This piece carries a stepper motor on its machine and holds the front bearing. Take the mounting face as z = 0, positive into the motor.

- Machine: 85 mm locating bore, up to 4 mm deep; four M8 bolts from behind on a 132 mm circle, at 45°.
- Shaft seal 20 x 47 x 7 from z = 0.5. Bearing 47 x 14 from z = 9.5, pushed forward.
- Housing: joint at z = 23.5, register 102.5 H7, 3.5 deep. Its outline is 111 mm square, with corners recessed R10 round the bolts.
- Four M6 tie screws on a 112 mm circle, at 30° and every 90°; undersides of the 10 mm heads at z = 10.
- Winding heads reach forward to z = 21.5, between 64 and 96 mm diameter.

Loads are 300 N across the bearing, 160 N forward and 9 N m. It runs at about 90 °C in oil mist. We need 10,000 a year, inside a 125 mm square.

At 10,000 a year a die casting in A380 pays, with turning only where fits matter. The flange is 111 mm square and 11 mm thick. Its bolt holes are slots, at least 9.5 x 11.5 mm, since the locating ring does the centring.

A solid nose would be far too thick to cast well. Six pockets, 10.5 mm deep and parted by 2.5 mm ribs, leave a 3 mm web behind them. The back is hollowed round the hub for the winding heads, and the body lobes without a screw are cored.

Seal and bearing share a 47 mm bore, with a 2 mm shoulder between them. The 160 N shears it over π x 47 x 2 = 295 mm², about 0.5 MPa.

The spigot is h7 in the housing's register and 3 mm high where that is 3.5 mm deep, so it never bottoms. Recesses of 11 mm sink the tie-screw heads below the face. They clear the 10 mm heads and leave a skin of 1.3 mm at the flange's sides. Recesses of 12.5 mm would leave only 0.6 mm, too thin to trust in a casting. Draft is 1° outside and 2 to 3° inside.

The model, in build123d:

```python
"""Front shield."""

import math
from build123d import *

FRAME = 111
FLANGE_T, FLANGE_R = 11, 7
MOUNT_PCD, MOUNT_D, MOUNT_SLOT = 132, 9.5, 2  # 110 mm frame: four M8 bolts, in holes drawn out along the diagonals
PILOT_D, PILOT_H = 85, 3.5  # 110 mm frame: locating ring, h7
FLAT_W, EDGE_R, RECESS_R = 74, 4, 10
FRONT_L = 23.5
TIE_PCD, TIE_ANGLE = 112, 30
TIE_RECESS_D, TIE_RECESS_H = 11, 10  # clears the 10 mm heads, and leaves 1.3 mm at the flange's sides
TIE_HOLE_D = 6.6
EDGE_BREAK, LEAD_IN = 0.4, 0.5
BLEND_R = 0.8  # on the cast back edges of the flange
DRAFT_OUT, DRAFT_IN, DRAFT_POCKET = 1, 2, 3
STOCK = 0.5  # on the machined faces of the castings
CAST_WALL, CAST_R, FLOOR_R = 3, 1, 0.7
SIDE_BAY_W, CORNER_BAY_W, CORNER_BAY_L, BAY_R = 42, 13, 108, 1.8
POCKETS, POCKET_OD, POCKET_R, POCKET_FLOOR_R = 6, 80, 2.5, 1.5
POCKET_FLOOR = 7
HUB_D, RIB_W = 53, 2.5
SHOULDER_D, SHOULDER_T = 41, 2
REGISTER_D, SPIGOT_H, SPIGOT_WALL = 102.5, 3, 2  # centres the shield in the housing
REGISTER_PLAY = 0.03  # off the diameters of spigot and locating ring
LOBE_CORE_D, LOBE_CORE_PCD, LOBE_CORE_ANGLE = 8.5, 113, 58
BEARING_OD = 47
SEAL_W, SEAL_SUNK = 7, 4  # DIN 3760, 20 x 47 x 7
Z_SEAL = SEAL_SUNK - PILOT_H
Z_TRACK_END = Z_SEAL + SEAL_W
Z_FRONT_BEARING = Z_TRACK_END + SHOULDER_T
OUTWARD = (Align.MIN, Align.CENTER)
OVER = Rot(Y=180)


def tan(degrees):
    return math.tan(math.radians(degrees))


def polar(radius, degrees):
    return radius * math.cos(math.radians(degrees)), radius * math.sin(math.radians(degrees))


def circle_of(pcd, count, first):
    return [polar(pcd / 2, first + k * 360 / count) for k in range(count)]


TIE_HOLES = circle_of(TIE_PCD, 4, TIE_ANGLE)
LOBE_CORES = circle_of(LOBE_CORE_PCD, 4, LOBE_CORE_ANGLE)


def section(*points, radius=0, rounded=()):
    """Half a section of a round shape, as (r, z); the corners listed in rounded get the radius."""
    with BuildSketch(Plane.XZ) as half:
        with BuildLine():
            Polyline(*points, close=True)
        make_face()
        if rounded:
            fillet([half.vertices().sort_by_distance(points[k])[0] for k in rounded], radius)
    return half.sketch


def body_outline():
    """The square body, with its corners recessed for the mounting bolts."""
    with BuildSketch() as outline:
        Rectangle(FRAME, FLAT_W)
        Rectangle(FLAT_W, FRAME)
        fillet(outline.vertices().sort_by_distance((0, 0))[:4], RECESS_R)
        fillet(outline.vertices().sort_by_distance((0, 0))[-8:], EDGE_R)
    return outline.sketch


def winding_room():
    """The room inside a shield. Its bays keep the wall even, and leave eight arcs of the spigot."""
    with BuildSketch() as room:
        Circle(REGISTER_D / 2 - SPIGOT_WALL)
        with PolarLocations(0, 2, angular_range=180):
            Rectangle(FRAME - 2 * CAST_WALL, SIDE_BAY_W)
            Rectangle(CORNER_BAY_L, CORNER_BAY_W, rotation=45)
        fillet(room.vertices(), BAY_R)
    return room.sketch


def edges_at(part, z):
    return part.edges().filter_by_position(Axis.Z, z - 0.01, z + 0.01)


def front_casting():
    """The front shield as it leaves the die."""
    nose, joint = -PILOT_H - STOCK, FRONT_L + STOCK
    web, rim, drum = POCKET_FLOOR + CAST_WALL, FRONT_L + SPIGOT_H + STOCK, POCKET_OD / 2 + CAST_WALL
    bore, neck = BEARING_OD / 2 - STOCK, SHOULDER_D / 2 - STOCK
    with BuildPart() as casting:
        with BuildSketch(Plane.XY.offset(-STOCK)):
            RectangleRounded(FRAME, FRAME, FLANGE_R)
        extrude(amount=FLANGE_T + STOCK, taper=DRAFT_OUT)
        fillet(edges_at(casting, FLANGE_T), BLEND_R)
        extrude(Plane.XY.offset(-STOCK) * body_outline(), amount=joint + STOCK, taper=DRAFT_OUT)
        with BuildSketch(Plane.XY.offset(-STOCK)):
            Circle(PILOT_D / 2 + STOCK)
        extrude(amount=-PILOT_H, taper=DRAFT_POCKET)
        with BuildSketch(Plane.XY.offset(joint)):
            Circle(REGISTER_D / 2 + STOCK)
        extrude(amount=SPIGOT_H, taper=DRAFT_POCKET)
        fillet(edges_at(casting, -STOCK).filter_by(GeomType.CIRCLE).sort_by(SortBy.RADIUS)[-1], STOCK)

        # Room for the winding heads, round the backs of the pockets and the hub
        extrude(Plane.XY.offset(rim) * winding_room(), amount=CAST_WALL - rim, taper=DRAFT_IN, mode=Mode.SUBTRACT)
        revolve(section(
            (0, CAST_WALL), (drum + (web - CAST_WALL) * tan(DRAFT_POCKET), CAST_WALL), (drum, web), (HUB_D / 2 + (joint - web) * tan(DRAFT_IN), web),
            (HUB_D / 2, joint), (0, joint), radius=CAST_R, rounded=(2, 3)), Axis.Z)
        fillet(edges_at(casting, CAST_WALL), FLOOR_R)

        with BuildSketch(Plane.XY.offset(nose)) as pockets:
            Circle(POCKET_OD / 2)
            Circle(HUB_D / 2, mode=Mode.SUBTRACT)
            with PolarLocations(0, POCKETS, start_angle=90):
                Rectangle(POCKET_OD, RIB_W, align=OUTWARD, mode=Mode.SUBTRACT)
            fillet(pockets.vertices(), POCKET_R)
        extrude(amount=POCKET_FLOOR - nose, taper=DRAFT_POCKET, mode=Mode.SUBTRACT)
        fillet(edges_at(casting, POCKET_FLOOR), POCKET_FLOOR_R)

        seal_floor, bearing_floor = Z_SEAL + SEAL_W - STOCK, Z_FRONT_BEARING + STOCK
        revolve(section(
            (0, nose), (bore + STOCK / 2, nose), (bore - STOCK / 2, seal_floor), (neck, seal_floor), (neck - 0.2, bearing_floor),
            (bore - STOCK / 2, bearing_floor), (bore + STOCK / 2, joint), (0, joint), radius=FLOOR_R, rounded=(2, 5)), Axis.Z, mode=Mode.SUBTRACT)

        with BuildSketch(Plane.XY.offset(FLANGE_T)):
            with PolarLocations(MOUNT_PCD / 2, 4, start_angle=45):
                SlotCenterToCenter(MOUNT_SLOT, MOUNT_D)
        extrude(amount=-FLANGE_T - STOCK, taper=-DRAFT_IN, mode=Mode.SUBTRACT)
        with BuildSketch(Plane.XY.offset(-STOCK)):
            with Locations(*TIE_HOLES):
                Circle(TIE_RECESS_D / 2 - 0.3)
        extrude(amount=TIE_RECESS_H, taper=DRAFT_IN, mode=Mode.SUBTRACT)
        fillet(edges_at(casting, TIE_RECESS_H - STOCK).filter_by(lambda e: e.center().length > TIE_PCD / 2 - TIE_RECESS_D), FLOOR_R)
        with BuildSketch(Plane.XY.offset(joint)):
            with Locations(*TIE_HOLES):
                Circle(TIE_HOLE_D / 2 - 0.3)
        extrude(amount=TIE_RECESS_H - STOCK - joint, taper=DRAFT_IN, mode=Mode.SUBTRACT)
        with BuildSketch(Plane.XY.offset(joint)):  # the lobes without a screw are cored
            with Locations(*LOBE_CORES):
                Circle(LOBE_CORE_D / 2)
        extrude(amount=CAST_WALL - joint, taper=DRAFT_IN, mode=Mode.SUBTRACT)
    return casting.part


pilot, spigot = (PILOT_D - REGISTER_PLAY) / 2, (REGISTER_D - REGISTER_PLAY) / 2
bore, neck, rim = BEARING_OD / 2, SHOULDER_D / 2, FRONT_L + SPIGOT_H
with BuildPart() as shield:
    add(front_casting())
    turning = section(
        (bore + LEAD_IN, -PILOT_H), (pilot - EDGE_BREAK, -PILOT_H), (pilot, EDGE_BREAK - PILOT_H), (pilot, 0), (FRAME, 0),
        (FRAME, FRONT_L), (spigot, FRONT_L), (spigot, rim - LEAD_IN), (spigot - LEAD_IN, rim), (POCKET_OD / 2, rim), (POCKET_OD / 2, FRONT_L),
        (bore + LEAD_IN, FRONT_L), (bore, FRONT_L - LEAD_IN), (bore, Z_FRONT_BEARING), (neck, Z_FRONT_BEARING),
        (neck, Z_SEAL + SEAL_W), (bore, Z_SEAL + SEAL_W), (bore, LEAD_IN - PILOT_H))
    revolve(turning, Axis.Z, mode=Mode.INTERSECT)
    with Locations(*[Pos(x, y) * OVER for x, y in TIE_HOLES]):
        CounterBoreHole(TIE_HOLE_D / 2, TIE_RECESS_D / 2, TIE_RECESS_H, FRONT_L + 1)

result = shield.part
```
